A robotic hand's printed PLA platform hangs on three pivots. This part carries one pivot's bearings on the platform. The datum is the platform's flat face, plus is outward.

- Two ball bearings (bore 6, width 3, inner ring 7 across) with a 2.4 mm spacer between them; the first starts at -1.5 and the second ends at +6.9.
- An M3 screw with a washer on the second bearing clamps both inner rings. Its nut bears at -4.5.
- The first bearing's outer ring has an 11.2 mm flange that turns close to the platform, and the link round it is 14 mm across down to -0.9.
- Tilting moment up to 0.79 N m, to be passed into plastic that holds about 12 MPa for long.
- It stays in the platform when the screw is out.
- 30 a year, used indoors.

Plastic under a clamped bearing would creep and let the screw go slack, so the clamping runs through steel. Stainless 303 turns well, and every diameter comes from one set-up.

The flange passes the moment on. Glued in at 14 mm across, it loads the PLA with about 790 / 267 = 3 MPa. A flange no wider than the 7 mm inner ring would load it with 28 MPa. It is 0.8 mm thick. Above it a step, 7 mm across and 0.2 mm high, touches only the inner ring and keeps the turning flange clear.

The journal is 5.99 mm, with a 0.3 mm lead-in. At 8.2 mm it ends 0.2 mm short of the second bearing's face, so the washer presses on the ring and not on the axle. A 4.4 mm shank, 2 mm long, centres the part in the platform and gives the nut a steel seat. The platform's plastic round the shank is 2 mm thick too, so glue under the flange or a thick print would put the nut on plastic, which creeps. A longer shank would move the nut from its place at -4.5. So the platform's designer is asked to make the nut pocket 0.2 mm deeper, which leaves 1.8 mm of plastic and the nut on the steel at -4.5. The bore is 3.1 mm.

CAD program (CadQuery, mm):

```python
"""Pivot axle. z = 0 is the shank's foot, 4.5 below the platform's flat face; z points outward."""

import cadquery as cq

PLAY = 0.2  # by which a journal ends short of its bearing's face
UPPER_THICK = 6
PIVOT_BEARING = (6, 10, 3)
BEARING_FLANGE_THICK = 0.6
BEARING_INNER_RING = 7
EYE_NOSE_LENGTH = 1.2
AXLE_FLANGE, AXLE_FLANGE_THICK, AXLE_STEP, AXLE_SHANK, AXLE_SHANK_LENGTH, AXLE_BORE = 14, 0.8, 0.2, 4.4, 2, 3.1
AXLE_FIT, AXLE_LEAD_IN = 0.01, 0.3

bore, _, width = PIVOT_BEARING
spacer = UPPER_THICK + EYE_NOSE_LENGTH - 2 * (width - BEARING_FLANGE_THICK)

# A journal ends short, so that the screw clamps the inner rings.
journal = (bore - AXLE_FIT, width + spacer + width - PLAY)

result = (
    cq.Workplane("XY")
    .circle(AXLE_SHANK / 2)
    .extrude(AXLE_SHANK_LENGTH)
    .faces(">Z")
    .workplane()
    .circle(AXLE_FLANGE / 2)
    .extrude(AXLE_FLANGE_THICK)
    .faces(">Z")
    .workplane()
    .circle(BEARING_INNER_RING / 2)
    .extrude(AXLE_STEP)
    .faces(">Z")
    .workplane()
    .circle(journal[0] / 2)
    .extrude(journal[1])
    .faces(">Z")
    .edges()
    .chamfer(AXLE_LEAD_IN)
    .faces(">Z")
    .workplane()
    .hole(AXLE_BORE)
)
```
